The arm of a folding drone must click into place when open and when folded. This spring sits between the arm's root and the body. Heights are from the arm's face, positive into the arm; radii are from the hinge axis.
- The arm has a ring-shaped recess, 7.2 mm inside and 12.6 mm outside, 1.5 mm deep. Two seats at 0.85 mm lie at radius 5 mm, square to the arm. Each has a hexagonal hole, 1.42 mm across flats, that ends at 3.5 mm.
- The body has a flat track at -0.2 mm. On the arm's line, at radius 5 mm on both sides, it has notches down to -0.45 mm with 45° flanks.
- Hold about 0.12 N m, yet let a hand or a hard knock turn the arm.
- It must stay in the arm while that is handled loose.
- 400,000 a year.

A spring that slides on plastic and bends at every fold calls for acetal, and moulding gives ring, teeth and pegs in one piece.

The ring is 0.85 mm thick and 2.2 mm wide, flush with the arm's face. It rests on the two seats and carries a tooth midway between them on each side, so each half works as a small leaf spring. The recess leaves 0.65 mm behind it to bend into.

The teeth are 0.6 mm high with 45° flanks. On the track they are pushed back 0.6 - 0.2 = 0.4 mm. In a notch, 0.15 mm remains as preload and takes up the arm's play. The holding torque is an estimate that the first mouldings must confirm.

Two pegs of 1.5 mm press into the hexagonal holes. The flats give under the 0.08 mm of interference and keep the ring in the loose arm.

The model, in CadQuery:

```python
"""Detent ring."""

import math
import cadquery as cq

DETENT_R, DETENT_WIDE, DETENT_THICK = 5, 2.2, 0.85  # holds about 0.12 N m, or 1.5 N at the rotor, 82 mm from the hinge
DETENT_TOOTH = 0.6
DETENT_FLANK = 45
DETENT_PEG = 1.5
ARM_DEEP = 7.3
ROOT_FLOOR = -3.8


def detent_tooth(angle, base):
    """A radial tooth that hangs from the height base."""
    tip = 0.35
    root = tip + DETENT_TOOTH / math.tan(math.radians(DETENT_FLANK))
    return (
        cq.Workplane("YZ")
        .workplane(offset=DETENT_R - DETENT_WIDE / 2)
        .polyline([(-root, base), (-tip, base - DETENT_TOOTH), (tip, base - DETENT_TOOTH), (root, base)])
        .close()
        .extrude(DETENT_WIDE)
        .rotate((0, 0, 0), (0, 0, 1), angle)
    )


pegs = (
    cq.Workplane("XY")
    .workplane(offset=DETENT_THICK)
    .pushPoints([(0, DETENT_R), (0, -DETENT_R)])
    .circle(DETENT_PEG / 2)
    .extrude(ARM_DEEP + ROOT_FLOOR - 0.1 - DETENT_THICK)
)

ring = (
    cq.Workplane("XY")
    .circle(DETENT_R + DETENT_WIDE / 2)
    .circle(DETENT_R - DETENT_WIDE / 2)
    .extrude(DETENT_THICK)
    .union(detent_tooth(0, 0))
    .union(detent_tooth(180, 0))
    .union(pegs)
    .faces(">Z")
    .edges()
    .chamfer(0.2)
)

result = ring
```
